You are designing the gear on the motor that turns a robot about its upright axis. The motor hangs over an oil-filled gear room with its shaft down. All heights are below the motor's flange face.

The shaft is 22 mm across and 50 mm long, with a 6 mm key from 8 to 48 mm. The wheel to be driven has module 2, 88 teeth and 20° pressure angle. It is hardened, lies from 31 to 49 mm, and its axis is 110 mm away. The motor's spigot takes up the first 6 mm.

The gear is fitted to the motor first, and goes in and out with it through a 51 mm hole. The torque peaks at 30 Nm in both directions, the speed at about 3,200 rpm. Yearly number: 1,000.

Module 2 and 110 mm between the axes leave 22 teeth for this gear. Its tips are then 48 mm across and pass the 51 mm hole.

The teeth are 18 mm wide, like the wheel's. At 30 Nm they carry 30,000 / 22 = 1,360 N, which bends them with roughly 115 MPa. The wheel is hard and the direction changes all day, so I use 16MnCr5 and case-harden it.

A hub on the motor side brings the length to 32 mm. It is 38 mm across, just under the 39 mm root, so the hob runs out freely over it. Two M6 set screws in the hub hold the gear along the shaft; the key takes the torque.

The order is turning, broaching the keyway, drilling and tapping the hub, hobbing and hardening, with both threads masked so that they stay tough. The bore is ground last, to 22.03 mm, so the gear slides onto the shaft without force on the motor's bearings.

The part in FreeCAD (millimetres):

```python
"""Pinion of A1, the robot's upright axis. z = 0 is its lower end, 49 mm below the motor's flange face; z points up, to the motor."""

import math
import FreeCAD as App
import Part
from FreeCAD import Vector

KEY_PLAY = 0.04
BACKLASH = 0.04  # of a mesh, in modules; each gear gives half
SHAFT, KEY = 22, 6
A1_MODULE = 2
A1_PINION = 22
A1_FACE = 18
PINION_HUB, PINION_L, PINION_BORE = 38, 32, SHAFT + 0.03


def polar(radius, angle):
    return radius * math.cos(math.radians(angle)), radius * math.sin(math.radians(angle))


def flank(module, teeth):
    """(radius, half angle of the tooth) from root to tip of a 20 degree involute."""
    pitch = module * teeth / 2
    base = pitch * math.cos(math.radians(20))

    def roll(r):
        a = math.acos(min(base / r, 1))
        return math.tan(a) - a

    half = (math.pi - BACKLASH) * module / (4 * pitch) + roll(pitch)
    radii = [pitch + module * h for h in (-1.25, -0.65, 0.4, 1)]
    return [(r, half - roll(r)) for r in radii]


def gear_line(module, teeth):
    side, edges = flank(module, teeth), []
    for k in range(teeth):
        a = 360 / teeth * k
        up, down = [[Vector(*polar(r, a + s * math.degrees(h)), 0) for r, h in side] for s in (-1, 1)]
        following = Vector(*polar(side[0][0], a + 360 / teeth - math.degrees(side[0][1])), 0)
        edges += [
            Part.LineSegment(up[0], up[1]).toShape(),
            Part.Arc(up[1], up[2], up[3]).toShape(),
            Part.LineSegment(up[3], down[3]).toShape(),
            Part.Arc(down[3], down[2], down[1]).toShape(),
            Part.LineSegment(down[1], down[0]).toShape(),
            Part.LineSegment(down[0], following).toShape(),
        ]
    return Part.Wire(edges)


def keyway(shaft, key, z0, z1, play=0.0):
    """DIN 6885 key or keyway, toward +x."""
    return Part.makeBox(shaft / 2 + key * 0.4 + 8 * play, key + play, z1 - z0, Vector(0, -(key + play) / 2, z0))


# M6 across the hub's wall, from the bore outward
PINION_HOLES = [
    Part.makeCylinder(6 / 2, PINION_HUB, Vector(0, 0, (A1_FACE + PINION_L) / 2), Vector(*polar(1, a), 0))
    for a in (120, 240)
]

gear = Part.Face(gear_line(A1_MODULE, A1_PINION)).extrude(Vector(0, 0, A1_FACE))
part = gear.fuse(Part.makeCylinder(PINION_HUB / 2, PINION_L)).removeSplitter()
part = part.cut(Part.makeCylinder(PINION_BORE / 2, PINION_L))
part = part.cut(keyway(SHAFT, KEY, 0, PINION_L, KEY_PLAY))
for hole in PINION_HOLES:
    part = part.cut(hole)

result = part.removeSplitter()
Part.show(result)
```
